Both ends of a robot's upper arm tube need an end piece that couples it to a joint housing, 600 a year. Measure from the housing's port shoulder, along the tube's axis. The port's flat mating face lies at 6.75 mm, with an 80 mm centring bore 3.5 mm deep and a loose hole for a 3 mm clocking pin at 42.5 mm radius. A two-part clamp grips a 96 mm lip over a 90 mm neck, with flanks sloped 10°, and ends at 13.25 mm. It is 115 mm outside; a silicone band stretched over it slopes down to the tube's end and needs backing there. The tube begins at 20 mm; it is 88 mm outside, bored to 83 mm for 31 mm, and has two opposite 4 mm pin holes 12 mm from its end, one in line with the clocking pin. A stopping arm bends or twists the coupling with up to 384 N m, and wires pass through the middle.

Every surface is round about one axis, so the flange is turned from 6061-T6 and anodised; only the pin holes are drilled. Toward the housing it has a 3 mm pilot with 0.04 mm play to centre it, a flat face to square it, and a lip with a 10° back, 3.5 mm thick at the neck. A reamed 3 mm hole holds the clocking pin.

Toward the tube an 82.9 mm sleeve reaches 30 mm in, leaving 0.05 mm all round for glue. Over π × 83 × 30 = 7,800 mm², a twist of 384 N m shears the glue with 1.2 MPa. Two 4 mm pins clock the tube and back the glue up. The sleeve's 4 mm wall sees 21 MPa in bending and leaves a 75 mm opening for the wires. A thin brim beside the clamp slopes down to the tube's 88 mm.

CAD program (CadQuery, mm):

```python
"""Upper flange."""

import math
import cadquery as cq

LEAD, SLIP, BOND, GAP = 0.5, 0.04, 0.1, 0.5  # lead-in; play of a pilot and of a bonded seat, on the diameter; running gap
PILOT_H = 3
CLOCK_PIN_L = 6
CLOCK_PIN_OUT = 2
FLANK_ANGLE = 10
FLANK = math.tan(math.radians(FLANK_ANGLE))
UPPER_TUBE_D = 88
UPPER_SEAT = 83
UPPER_COLLAR = 20
UPPER_LAP = 30
LAP_WALL = 4
LAP_PIN_D = 4
LAP_PIN_Z = 12

front, ring_d = 14, 115
pilot_d, neck_d, lip_d, lip_t, clock_pin = 80, 90, 96, 3.5, 3
neck_end = front - GAP
parting = neck_end / 2

# A flange's half of a seam: pilot, face, lip and neck.
pilot, neck, lip, tip = (pilot_d - SLIP) / 2, neck_d / 2, lip_d / 2, parting - PILOT_H
lap, brim = (UPPER_SEAT - BOND) / 2, ring_d / 2 - 2
bore = lap - LAP_WALL
top = UPPER_COLLAR + UPPER_LAP

profile = [
    (bore, tip),
    (pilot - LEAD, tip),
    (pilot, tip + LEAD),
    (pilot, parting),
    (lip, parting),
    (lip, parting + lip_t - FLANK * (lip - neck)),
    (neck, parting + lip_t),
    (neck, neck_end),
    (brim, neck_end),
    (brim, neck_end + 1),
    (UPPER_TUBE_D / 2, UPPER_COLLAR),
    (lap, UPPER_COLLAR),
    (lap, top - LEAD),
    (lap - LEAD, top),
    (bore + LEAD, top),
    (bore, top - LEAD),
]

clock_hole = (
    cq.Workplane("XY", origin=((pilot_d + neck_d) / 4, 0, parting))
    .circle(clock_pin / 2)
    .extrude(CLOCK_PIN_L - CLOCK_PIN_OUT)
)
lap_holes = (
    cq.Workplane("YZ", origin=(0, 0, UPPER_COLLAR + LAP_PIN_Z))
    .circle(LAP_PIN_D / 2)
    .extrude(UPPER_SEAT / 2, both=True)
)

result = (
    cq.Workplane("XZ")
    .polyline(profile)
    .close()
    .revolve(360, (0, 0, 0), (0, 1, 0))
    .cut(clock_hole)
    .cut(lap_holes)
)
```
